This shaft crosses a tracked robot's hull and swings two auxiliary track arms, one on each end, while the track wheels' sleeves turn freely round it. Measured from its middle, the arms' hubs lie at 269.6 to 299.4 mm on both sides, under caps whose inner faces stand at 299.9 and which must be held on the axis; needle bearings without inner rings, for a 28.575 mm shaft, lie at 242.5 to 261.5, with lip seals outside them; on one side only there is a drive hub at 85.2 to 130.7 and a clamped encoder ring at 51.5 to 78.5. All hubs have 28.6 bores with two opposite keyways for 8 × 7 keys, the drive slips at 250 N m, which one arm alone may take, mud reaches the ends, and 80 shafts are needed a year.

The needles run straight on the shaft, so its surface must be hard and ground. Bought ground shafting of 28.575 mm has both. An abrasive wheel cuts it to 599.9 mm, which brings its ends up to the caps; its skin, about 2 mm deep, is too hard for a common saw.

One diameter runs right through, so every hub, bearing and seal slides on from an end. The 0.5 mm chamfers ease them on, but don't spare the seal lips, which the edges of the keyseats would cut. So each seal goes on after its needles, over a thin fitting sleeve that covers the shaft's end and the keyseats there.

Two opposite keyseats, 4 mm deep, lie under the middle of each hub: 28 long for the arms, 40 for the drive. They leave a core of 20.6 mm, where 250 N m gives 16 × 250,000 / (π × 20.6³) = 146 MPa. On the sides of the shorter seats the keys press with about 250,000 / 12 / (2 × 3.4 × 20) = 153 MPa. The seats are milled with carbide cutters, through the hard skin and into the core. This yields at about 320 MPa, or 185 in shear, and so bears both.

An M5 thread in each end holds the cap.

The part in CadQuery (millimetres):

```python
"""Cross shaft."""

import cadquery as cq

T5 = 4.76
T8 = 7.94
PITCH = {3: 0.5, 4: 0.7, 5: 0.8, 6: 1, 8: 1.25, 10: 1.5}
LEAD_IN = 0.5
HULL_HALF = 160
HULL_INNER = HULL_HALF - T5
SHAFT_D = 28.575
ARM_Z = 292
SHAFT_END = ARM_Z + T8
KEY_WIDE = 8
KEY_LONG = 28
CLUTCH_KEY_LONG = 40
KEY_SUNK = 4
HUB_KEY_Z = 284.5
DRIVE_WALL = 45
CLUTCH_Z = (-25, 20.5)


def tapped(body, face, m, depth):
    """Blind threads: the core hole runs on under the tap."""
    return (
        body.faces(face)
        .workplane(origin=(0, 0, 0))
        .cboreHole(m - PITCH[m], m, depth, depth + 2 * PITCH[m])
    )


def keyseat(body, radius, z, sunk=KEY_SUNK, long=KEY_LONG, wide=KEY_WIDE):
    """Milled in a shaft, toward both sides."""
    key = (
        cq.Workplane("YZ", origin=(radius - sunk, 0, z))
        .slot2D(long, wide, 90)
        .extrude(sunk + 1)
    )
    return body.cut(key).cut(key.rotate((0, 0, 0), (0, 0, 1), 180))


DRIVE_Z = HULL_INNER - DRIVE_WALL
CLUTCH_KEY_Z = sum(CLUTCH_Z) / 2
SHAFT_KEYS = [(-HUB_KEY_Z, KEY_LONG), (DRIVE_Z + CLUTCH_KEY_Z, CLUTCH_KEY_LONG), (HUB_KEY_Z, KEY_LONG)]


def make_cross_shaft():
    shaft = (
        cq.Workplane("XY")
        .circle(SHAFT_D / 2)
        .extrude(SHAFT_END, both=True)
        .edges("%CIRCLE and (>Z or <Z)")
        .chamfer(LEAD_IN)
    )
    shaft = tapped(shaft, ">Z", 5, 14)
    shaft = tapped(shaft, "<Z", 5, 14)
    for z, long in SHAFT_KEYS:
        shaft = keyseat(shaft, SHAFT_D / 2, z, long=long)
    return shaft


result = make_cross_shaft()
```
